- Small gear in a greased drive case. It must turn six times for each turn of the output gear.
- Output gear: 72 teeth, module 0.6, 20° pressure angle, profile shift -0.3, sintered steel. Axes 25.2 mm apart.
- Runs on a fixed 3 mm steel pin. Datum: the boss round the pin's foot, on which it rests.
- The output gear's teeth lie 0.4 to 6.4 mm above the datum.
- An acetal worm wheel drives it. The wheel's hub, 12 mm across, can take hold from 7.1 to 12.1 mm above the datum.
- Load: 2.4 N m at the output gear, reversing; up to 175 rpm here.
- 120,000 a year.

Ratio and centre distance leave one answer: 12 teeth of module 0.6. So few teeth would be undercut at their roots. A profile shift of +0.3 prevents that and matches the mating gear's -0.3, so the axes stay at 25.2 mm.

The tooth force is 2,400 N mm / 21.6 mm = 111 N on a 6 mm face. Small flanks under that load would pit if left soft, hence 16MnCr5, case-hardened.

The teeth run the full 12 mm. The lower half meshes with the output gear, and the top 5 mm press into the worm wheel's hub like a spline. One hobbing cut therefore makes both the gear and the coupling, and no key or pin is needed.

The bore is 3.03 mm, ground after hardening so that it runs true on the pin. About 1.5 mm of steel remains between bore and tooth root.

The part in CadQuery (millimetres):

```python
"""Pinion. Runs on the layshaft; its upper teeth also drive in the worm wheel's hub."""

import math
import cadquery as cq

MODULE, BACKLASH, PRESSURE_ANGLE = 0.6, 0.08, 20
PINION_TEETH = 12
SHIFT = 0.3
PINION_L = 12
PINION_BORE = 3.03


def tan(degrees):
    return math.tan(math.radians(degrees))


def polar(radius, angle):
    return radius * math.cos(math.radians(angle)), radius * math.sin(math.radians(angle))


def spaced(count):
    return [k * 360 / count for k in range(count)]


def half_tooth(r, pitch_r, thickness):
    """Half the angle of an involute tooth at radius r; thickness is the tooth's on the pitch circle."""
    base_r = pitch_r * math.cos(math.radians(PRESSURE_ANGLE))
    involute = lambda radius: math.tan(a := math.acos(min(base_r / radius, 1))) - a
    return math.degrees(thickness / 2 / pitch_r + involute(pitch_r) - involute(r))


def spur(teeth, shift):
    """The outline of a spur gear with a tooth on +X."""
    pitch_r = MODULE * teeth / 2
    root_r, tip_r = (pitch_r + (shift + height) * MODULE for height in (-1.25, 1))
    start_r = max(pitch_r * math.cos(math.radians(PRESSURE_ANGLE)), root_r + 0.15)
    mid_r = (2 * start_r + tip_r) / 3
    thickness = MODULE * (math.pi / 2 + 2 * shift * tan(PRESSURE_ANGLE)) - BACKLASH / 2
    half = lambda r: half_tooth(r, pitch_r, thickness)
    root = half(start_r) + math.degrees(0.08 / root_r)
    outline = cq.Workplane("XY").moveTo(*polar(root_r, root - 360 / teeth))
    for a in spaced(teeth):
        outline = (
            outline.lineTo(*polar(root_r, a - root))
            .lineTo(*polar(start_r, a - half(start_r)))
            .threePointArc(polar(mid_r, a - half(mid_r)), polar(tip_r, a - half(tip_r)))
            .lineTo(*polar(tip_r, a + half(tip_r)))
            .threePointArc(polar(mid_r, a + half(mid_r)), polar(start_r, a + half(start_r)))
            .lineTo(*polar(root_r, a + root))
        )
    return outline.close()


pinion = (
    spur(PINION_TEETH, SHIFT)
    .extrude(PINION_L)
    .faces(">Z")
    .workplane(origin=(0, 0, 0))
    .hole(PINION_BORE)
    .faces("<Z")
    .edges(cq.selectors.NearestToPointSelector((0, 0, 0)))
    .chamfer(0.3)
)

result = pinion
```
